A hot air blower and a control box ride on top of a handheld extruder. Design the bracket that carries both, 2,000 a year.

Zero is the rear face of the bearing housing, on the screw's axis; x runs forward, z up. That housing is 66 mm across and 25 mm long, with two radial M5 threads at x 8.5, 40 degrees to either side of the top. Behind it the housing is at most 65 mm across, ahead 67.

The box's front wall leans forward 4 degrees. Its two M4 holes are at x -30.4, z 52.1, 28 mm apart. The blower's plate leans forward 15 degrees. Its two M4 holes are at x 16.5, z 46.3, 20 mm apart; the blower's ring begins 8.5 mm above them. The bracket lies in front of both faces.

The blower weighs 1.6 kg, centred about z 90. Allow 5 g for knocks in the van. A separate stay takes side knocks on the air outlet. The bracket also carries protective earth from box to housing.

Three faces at different angles have to be joined, and one folded sheet does that without welding or tooling. It is laser-cut from 4 mm stainless 304 and polished. It needs no paint, which would break the earth path.

The floor rests on top of the round housing. Two wings are bent down 40 degrees, so they lie flat under the heads of the M5 screws, and the splayed screws keep the bracket from rocking sideways.

The rear leg is 42 mm wide and leans with the box. The front leg rises through a neck 21 mm wide and spreads to 46 mm at the blower's plate. It ends 5.5 mm above its holes, below the blower's ring.

The neck is the weakest section. A lengthwise knock gives 1.6 kg x 5 g = 78 N, on a lever of 55 mm: 4.3 N m / 56 mm³ = 77 MPa, against a yield of 215.

The front leg's holes lie close above the bend, which would distort them, so they are drilled after bending.

The part in FreeCAD (millimetres):

```python
"""Saddle. Here x counts from 45 mm behind the bearing housing's rear face."""

import math

import FreeCAD as App
import Part
from FreeCAD import Vector

X, Y, Z = Vector(1, 0, 0), Vector(0, 1, 0), Vector(0, 0, 1)
BLOWER_TILT = 15
BOX_TILT = 4
BLOWER_AT = App.Placement(Vector(75.5, 0, 98.5), App.Rotation(Y, BLOWER_TILT))  # middle of the ring's rear face
BOX_AT = App.Placement(Vector(-91.5, 0, 40.5), App.Rotation(Y, BOX_TILT))  # lower rear edge
THRUST_HOUSING_D = 66
TAB_Y, TAB_Z, TAB_W = 10, -54, 46
BOX_L = 105
BOX_SCREW_Y, BOX_SCREW_Z = 14, 19
SADDLE_T, SADDLE_SCREW_X, SADDLE_WING, SADDLE_ROOT_X = 4, 53.5, 40, 33


def sin(angle):
    return math.sin(math.radians(angle))


def cos(angle):
    return math.cos(math.radians(angle))


def tan(angle):
    return math.tan(math.radians(angle))


def around(radius, angles):
    """y, z of places on a circle about the x axis."""
    return [(radius * cos(a), radius * sin(a)) for a in angles]


def across(x):
    """Sketch plane at x, with y and z as its axes."""
    return App.Placement(Vector(x, 0, 0), App.Rotation(Vector(1, 1, 1), 120))


def beside(y):
    """Sketch plane at y, with x and z as its axes."""
    return App.Placement(Vector(0, y, 0), App.Rotation(X, 90))


def outline(plane, corners):
    """A face from corners (u, v) or (u, v, radius)."""
    spots = [Vector(c[0], c[1], 0) for c in corners]
    ends = []
    for k, (corner, spot) in enumerate(zip(corners, spots)):
        if len(corner) < 3:
            ends.append((spot, None, spot))
            continue
        back = (spots[k - 1] - spot).normalize()
        ahead = (spots[(k + 1) % len(spots)] - spot).normalize()
        half = math.degrees(back.getAngle(ahead)) / 2
        leg, rise = corner[2] / tan(half), corner[2] / sin(half) - corner[2]
        ends.append((spot + back * leg, spot + (back + ahead).normalize() * rise, spot + ahead * leg))
    edges = []
    for k, (start, middle, end) in enumerate(ends):
        if (start - ends[k - 1][2]).Length > 1e-6:
            edges.append(Part.LineSegment(ends[k - 1][2], start).toShape())
        if middle is not None:
            edges.append(Part.Arc(start, middle, end).toShape())
    return Part.Face(Part.Wire(edges)).transformed(plane.toMatrix())


def oblong(plane, u, v, radius):
    """A rectangle over the spans u and v."""
    return outline(plane, [(u[i], v[j], radius) for i, j in ((0, 0), (1, 0), (1, 1), (0, 1))])


def folded(plane, path, t):
    """Section of a sheet that lies left of path and is bent at an inside radius of its thickness t."""
    spots = [Vector(p[0], p[1], 0) for p in path]
    lefts = [Z.cross((b - a).normalize()) for a, b in zip(spots, spots[1:])]
    near, far = [], []
    for spot, a, b in zip(spots, lefts[:1] + lefts, lefts + lefts[-1:]):
        other, bend = spot + (a + b) * (t / (1 + a.dot(b))), a.cross(b).z
        radii = ((), ()) if a is b else ((2 * t,), (t,)) if bend > 0 else ((t,), (2 * t,))
        near.append((spot.x, spot.y, *radii[0]))
        far.append((other.x, other.y, *radii[1]))
    return outline(plane, near + far[::-1])


def holes(places, way, d, depth):
    """Round cutters from each place along way."""
    return [Part.makeCylinder(d / 2, depth, at, way) for at in places]


SADDLE_TAB_HOLES = (
    [BLOWER_AT.multVec(Vector(SADDLE_T, y, TAB_Z)) for y in (-TAB_Y, TAB_Y)],
    Vector(-cos(BLOWER_TILT), 0, sin(BLOWER_TILT)),
    4.5,
    SADDLE_T,
)


def bent_saddle():
    r, t, neck = THRUST_HOUSING_D / 2, SADDLE_T, 10.5

    def upstand(frame, x, top):
        """Top and foot of a leg that lies on the plane x of a frame."""
        high, low = (frame.multVec(Vector(x, 0, z)) for z in (top, top - 10))
        return (high.x, high.z), (high.x + (low.x - high.x) * (r - high.z) / (low.z - high.z), r)

    rear, front = upstand(BOX_AT, BOX_L, BOX_SCREW_Z + 6), upstand(BLOWER_AT, t, TAB_Z + 5.5)
    corner, wing = r * tan(SADDLE_WING / 2), 5
    tip = (corner + wing * cos(SADDLE_WING), r - wing * sin(SADDLE_WING))
    start, end, eye = SADDLE_ROOT_X, front[1][0] - 1.65 * t, (SADDLE_SCREW_X - 8, SADDLE_SCREW_X + 7)
    half = BOX_SCREW_Y + 7

    rear_leg = folded(beside(-half), [*rear, (start - t, r)], t).extrude(Y * (2 * half))
    front_leg = folded(beside(-neck), [(start - t, r), *front[::-1]], t).extrude(Y * (2 * neck))
    tab = oblong(BLOWER_AT * across(0), (-TAB_W / 2, TAB_W / 2), (TAB_Z - 5.5, TAB_Z + 5.5), 3)
    tab = tab.extrude(BLOWER_AT.Rotation.multVec(X) * t)
    wings = folded(across(start), [(-tip[0], tip[1]), (-corner, r), (corner, r), tip], t).extrude(X * (end - start))

    tilt = App.Rotation(X, -SADDLE_WING)
    pad = outline(
        App.Placement(tilt.multVec(Vector(0, 0, r)), tilt),
        [(start, wing - corner), (eye[1], wing - corner, 3), (eye[1], 7, 3), (eye[0], 7, 3)],
    )  # rooted behind the front bend
    pad = pad.extrude(tilt.multVec(Z) * t)

    saddle = rear_leg.multiFuse([front_leg, tab, wings, pad, pad.mirror(Vector(0, 0, 0), Y)]).removeSplitter()

    for y, z in around(1, (90 - SADDLE_WING, 90 + SADDLE_WING)):
        for hole in holes([Vector(SADDLE_SCREW_X, y * (r - 1), z * (r - 1))], Vector(0, y, z), 5.5, 2 * t):
            saddle = saddle.cut(hole)
    places = [BOX_AT.multVec(Vector(BOX_L - t / 2, y, BOX_SCREW_Z)) for y in (-BOX_SCREW_Y, BOX_SCREW_Y)]
    for hole in holes(places, BOX_AT.Rotation.multVec(X), 4.5, 2 * t):
        saddle = saddle.cut(hole)
    return saddle


saddle = bent_saddle()
for hole in holes(*SADDLE_TAB_HOLES):
    saddle = saddle.cut(hole)

result = saddle
Part.show(result)
```
